- Top cover of a reagent dispenser's base; keeps 50 ml spills off a 230 V supply.
- Datum: x toward the user, y to the user's right, z up from the bench, mid-machine.
- Rests on flanges at z 66, with 4 mm holes at x −85, 25, 120, y ±161.
- Its skirt hangs round the chassis, 345 wide, x −160 to 155, with sides up to z 66 and a front wall up to z 32.
- A hood stands on it over x −157 to 21, y ±169, z 85. Its front wall is 3 thick; a thin post in it, y −47.5 to −43, needs backing from behind.
- Drives rise through it within x −145 to 12, y ±156; ears 18 wide reach y ±165.4 at x −10, and x −153.4 at y ±100.
- A carrier's arm crosses above at z 87, but at z 90.3 over x 12 to 15.4. It sweeps y −41.5 to 149.5.
- A waste vessel 63.6 wide slides in from the front along y −16, bottom z 60. Its wings, 67.2 across, lie at z 67.25 to 69.25, x 38 to 128; snap beads at x 146 stand out 0.85.
- Hall sensor beneath: flange z 52, top z 55, screws (48, −35.3), (62, −35.3).
- 70% ethanol; 1,000 a year.

Mains lies under this cover, so it is one moulding in flame-retardant PC-ABS, with 3 mm walls and 1° draft.

Two trays, 3 mm deep with raised fields, hold 97 × 241 × 3 mm less 27 ml, about 42 ml. The channel parts them, so a spill on one side finds only 18.5 or 23.5 ml. The rest of a spill must run off, so a curb 4.5 mm high surrounds the hatch. The carrier's arm passes 0.8 mm above it. The hatch is 159 × 314 mm, with notches for the ears.

The vessel's channel has a closed floor. Ledges 64.2 mm apart guide the vessel with 0.3 mm a side. Grooves 2.5 mm high hold its wings down. They are undercuts, so a slide forms them, and they widen toward the front to release it. There they leave 1.6 mm of the channel's 3 mm sides, so the plastic must be rated V-0 at 1.5 mm. The ledges stop for 4 mm at x 146. The beads snap in there after being squeezed about 0.5 mm a side; that force is to be tested.

Six blind bosses take tapping screws from below, so no screw hole pierces the top.

The model, in CadQuery:

```python
"""Deck."""

import cadquery as cq
from math import radians, tan

SIDES = (-1, 1)
WALL, DRAFT = 3, 1
WIDTH, REAR_X, NOSE_X, NOSE_R, NOSE_LEAN = 355, -165, 169, 1700, 4
SKIRT_Z, DECK_Z, WAIST_Z, WAIST_X = 10, 85, 61, 104
TRAYS, TRAY_X, TRAY_DEPTH = [(-165, -57), (26, 165)], (40, 140), 3
CHANNEL_Y, CHANNEL_W, CHANNEL_X, CHANNEL_Z, STEP, STEP_X = -16, 67, 28, 60, 2, 159
LEDGE_W, LEDGE_Z, SNAP_X = 1.4, 67, 146
RIB_X, RIB_Z, GROOVE_W, GROOVE_H = (36, 128), 72.5, 67.8, 2.5
HATCH_X, HATCH_W, CURB_T, CURB_H = (-146, 13), 314, 1.4, 4.5  # the curb is higher than a puddle stands
MAGNET_AT, HALL_Z, HALL_HOLES = (55, -28), CHANNEL_Z - WALL - 5, [(s * 7, -7.3) for s in SIDES]  # the vessel's magnet and its sensor under the channel
DECK_BOSSES = [(x, s * 161) for x in (-85, 25, 120) for s in SIDES]
HOOD_X = (-157, 21)
HOOD_W = 338
MOUTH_Y = (-119.5, -47.5)
SLOT_Y = (-43, 157)
BACKING_X, BACKING_Z = (HATCH_X[1] + 0.4, HOOD_X[1] - WALL - 0.3), DECK_Z + CURB_H
EAR_X = -10
EAR_Y = 100
FLANGE_Z = 66
FRONT_Z = 32
EAR_W = 18


def both(size):
    return -size / 2, size / 2


def area(width, height, r=0):
    """A centred rectangle with corners of radius r."""
    sketch = cq.Sketch().rect(width, height)
    return sketch.vertices().fillet(r).reset() if r else sketch


def slab(x, y, z, r=0, taper=0):
    """A block between the given limits, with upright corners of radius r; it narrows from z[0] to z[1] by taper."""
    width, depth, height = x[1] - x[0], y[1] - y[0], z[1] - z[0]
    base = cq.Workplane("XY", origin=(sum(x) / 2, sum(y) / 2, z[0]))
    if height > 0 and taper >= 0:
        return base.placeSketch(area(width, depth, r)).extrude(height, taper=taper)
    grow = -abs(height) * tan(radians(taper))
    end = area(width + 2 * grow, depth + 2 * grow, r + grow)
    return base.placeSketch(area(width, depth, r), end.moved(cq.Location((0, 0, height)))).loft(ruled=True)


def rod(points, d, z, d_end):
    """Cones from z[0] to z[1] at the given points."""
    cone = cq.Solid.makeCone(d / 2, d_end / 2, z[1] - z[0], cq.Vector(0, 0, z[0]))
    return cq.Workplane("XY").pushPoints(points).eachpoint(lambda place: cone.moved(place))


def across(points, r):
    """A block right across the deck with the given side view; its upper front edge has radius r."""
    return (
        cq.Workplane("XZ", origin=(0, WIDTH, 0))
        .polyline(points)
        .close()
        .extrude(2 * WIDTH)
        .edges("|Y")
        .edges(">Z")
        .edges(">X")
        .fillet(r)
    )


def channel(grow):
    """The room for the priming vessel."""
    return slab((CHANNEL_X - grow, NOSE_X + 20), (CHANNEL_Y - CHANNEL_W / 2 - grow, CHANNEL_Y + CHANNEL_W / 2 + grow), (CHANNEL_Z - grow, DECK_Z + 1), 3 + grow, -DRAFT)


def deck_body(wall=0):
    """The deck's outside; with a wall, the room under it."""
    top, high = DECK_Z - wall, DECK_Z - SKIRT_Z
    nose = rod([(NOSE_X - NOSE_R, 0)], 2 * (NOSE_R - wall), (SKIRT_Z - 1, DECK_Z + 1), 2 * (NOSE_R - wall - high * tan(radians(NOSE_LEAN))))
    body = slab((REAR_X + wall, NOSE_X + 20), both(WIDTH - 2 * wall), (SKIRT_Z, top), taper=DRAFT).intersect(nose)
    body = body.faces(">Z").edges(">X").fillet(13 - wall)
    body = body.faces("<Y or >Y or <X").edges("not <Z").fillet(6 - wall)
    for y in TRAYS:  # spill trays: a groove round a raised field
        grow = wall * tan(radians(22.5))
        body = body.cut(slab((TRAY_X[0] - grow, TRAY_X[1] + grow), (y[0] - grow, y[1] + grow), (top, top - TRAY_DEPTH), 13 + grow, 45))
        body = body.union(slab((TRAY_X[0] + 7 + grow, TRAY_X[1] - 7 - grow), (y[0] + 7 + grow, y[1] - 7 - grow), (top - TRAY_DEPTH, top - 1.5), 7 - grow, 45))
    # the step round the channel's rim
    side = across([(0, SKIRT_Z), (STEP_X - wall + 5, SKIRT_Z), (STEP_X - wall, top - STEP), (0, top - STEP)], 11 - wall)
    return body.cut(channel(wall)).cut(channel(wall + STEP).cut(side))


def under_skirt():
    """All that lies below the deck's stepped lower edge, but for the channel."""
    under = across([(-300, -100), (300, -100), (300, SKIRT_Z), (WAIST_X + 1, SKIRT_Z), (WAIST_X - 1, WAIST_Z), (-300, WAIST_Z)], 9)
    return under.cut(slab((0, WAIST_X + 5), (CHANNEL_Y - CHANNEL_W, CHANNEL_Y + CHANNEL_W), (FRONT_Z, WAIST_Z)))


def hatch(z, grow=0, taper=0):
    """The opening under the hood, with notches for the base plate's ears."""
    ear, rim = EAR_W / 2 + 1 + grow, WALL + 0.1 - grow
    opening = slab((HATCH_X[0] - grow, HATCH_X[1] + grow), both(HATCH_W + 2 * grow), z, 5 + grow, taper)
    opening = opening.union(slab((EAR_X - ear, EAR_X + ear), both(HOOD_W - 2 * rim), z, 1 + grow, taper))
    for s in SIDES:
        opening = opening.union(slab((HOOD_X[0] + rim, 0), (s * EAR_Y - ear, s * EAR_Y + ear), z, 1 + grow, taper))
    return opening


def wing_grooves():
    """The vessel's wings run in them, between the channel's ledges and its ribs."""
    length = 180
    grow = length * tan(radians(0.55))  # they widen toward the front
    return (
        cq.Workplane("YZ", origin=(RIB_X[0], CHANNEL_Y, LEDGE_Z + GROOVE_H / 2))
        .rect(GROOVE_W, GROOVE_H)
        .workplane(offset=length)
        .rect(GROOVE_W + 2 * grow, GROOVE_H + 2 * grow)
        .loft(ruled=True)
    )


def make_deck():
    deck = deck_body().cut(deck_body(WALL)).cut(under_skirt())
    outline = hatch((DECK_Z - WALL, DECK_Z), CURB_T).faces(">Z").val()
    deck = deck.union(cq.Workplane(obj=cq.Solid.extrudeLinear(outline, cq.Vector(0, 0, CURB_H), DRAFT)))
    deck = deck.cut(hatch((DECK_Z, DECK_Z + CURB_H), taper=-DRAFT))
    deck = deck.cut(hatch((DECK_Z - WALL, DECK_Z)))
    deck = deck.union(slab(BACKING_X, (MOUTH_Y[1], SLOT_Y[0]), (DECK_Z, BACKING_Z), taper=DRAFT))  # backs the hood's thin post
    for s in SIDES:  # ledges that guide the vessel and ribs that keep it down; its beads snap into the notch, a plain gap
        y = CHANNEL_Y + s * CHANNEL_W / 2
        for x, z in ((RIB_X, RIB_Z), ((RIB_X[0], SNAP_X - 2), LEDGE_Z), ((SNAP_X + 2, SNAP_X + 12), LEDGE_Z)):
            deck = deck.union(slab(x, (y - LEDGE_W, y + LEDGE_W), (CHANNEL_Z, z), 1.2, 0.6))
    deck = deck.cut(wing_grooves())
    hall = [(MAGNET_AT[0] + x, MAGNET_AT[1] + y) for x, y in HALL_HOLES]
    deck = deck.union(rod(hall, 6.2, (HALL_Z, CHANNEL_Z - WALL), 6.4))
    deck = deck.cut(rod(hall, 2.3, (HALL_Z, HALL_Z + 6), 2.15))
    deck = deck.union(rod(DECK_BOSSES, 7, (FLANGE_Z, DECK_Z - WALL), 7.4))
    return deck.cut(rod(DECK_BOSSES, 2.8, (FLANGE_Z, FLANGE_Z + 12), 2.55))


result = make_deck()
```
